Please design the bottom rear member of the bay that houses a welding source. It joins two 60 mm square steel legs that stand 985 mm apart, welded between them with its outer face flush with theirs. Take mid-length, the outer face and the top as datums.

- On top lies the rear edge of a sheet shelf. It needs M6 threads at 300 mm either side of the middle, 46 mm in from the outer face. The shelf with its load weighs about 40 kg, half of it on this member.
- Against the outer face hangs a removable sheet wall. It needs M5 threads at the middle and 420 mm either side, 30 mm below the top.

The wall comes off for service, so its threads must last. The frame is powder coated after welding. Twelve a year.

At 200 N the load hardly matters: even at midspan it makes 49 N m, or 4 MPa in a 60 x 60 x 3 tube. The legs settle the section. The same 60 mm tube lies flush with them inside and out and gives a full weld seam at each end. I saw it square to 985 mm from S235.

All five threads are rivet nuts, because a 3 mm wall is too thin to tap for screws that come out again. That means 9.1 mm holes for the two M6 on top and 7.1 mm holes for the three M5 in the outer face, each through one wall. The nuts reach 11 to 13 mm in from the tube's faces. The two rows sit at different places along the rail, 300 against 0 and 420, so they can't meet inside. The holes are drilled in a jig before welding, and the nuts go in after coating.

The model, in CadQuery:

```python
"""Lower rear rail, with the origin in the middle of the tube: its outer face looks to -Y, its top to +Z."""

import cadquery as cq

FRONT = (0, -1, 0)
UP = (0, 0, 1)
RIVET_NUT = {4: (6.1, 9), 5: (7.1, 11), 6: (9.1, 13)}
WIDTH = 2150
TUBE, TUBE_WALL, TUBE_CORNER = 60, 3, 5  # wall
LEG_X = WIDTH / 2 - TUBE / 2
BAY = LEG_X - TUBE
REAR_PANEL_SCREWS = (-420, 0, 420)
SHELF_SCREWS = (-300, 300)
EDGE_SCREW_IN = 46


def holes(body, points, way, d, depth):
    """Holes into a face that looks along way."""
    for p in points:
        body = body.cut(cq.Workplane(cq.Plane(origin=p, normal=way)).circle(d / 2).extrude(-depth))
    return body


def tube(length, wide=TUBE, high=TUBE, wall=TUBE_WALL, corner=TUBE_CORNER):
    """A hollow section along X, centred."""
    outer = cq.Workplane("XY").box(length, wide, high).edges("|X").fillet(corner)
    inner = cq.Workplane("XY").box(length, wide - 2 * wall, high - 2 * wall).edges("|X").fillet(corner - wall)
    return outer.cut(inner)


def along(xs, y, z):
    return [(x, y, z) for x in xs]


FACE = TUBE / 2
EDGE_Y = EDGE_SCREW_IN - FACE
UNDER_SHELF = (6, along(SHELF_SCREWS, EDGE_Y, FACE), UP)
RIVET_NUTS = [UNDER_SHELF, (5, along(REAR_PANEL_SCREWS, -FACE, 0), FRONT)]  # thread, places and face

rail = tube(BAY)
for m, points, way in RIVET_NUTS:
    rail = holes(rail, points, way, RIVET_NUT[m][0], TUBE_WALL)

result = rail
```
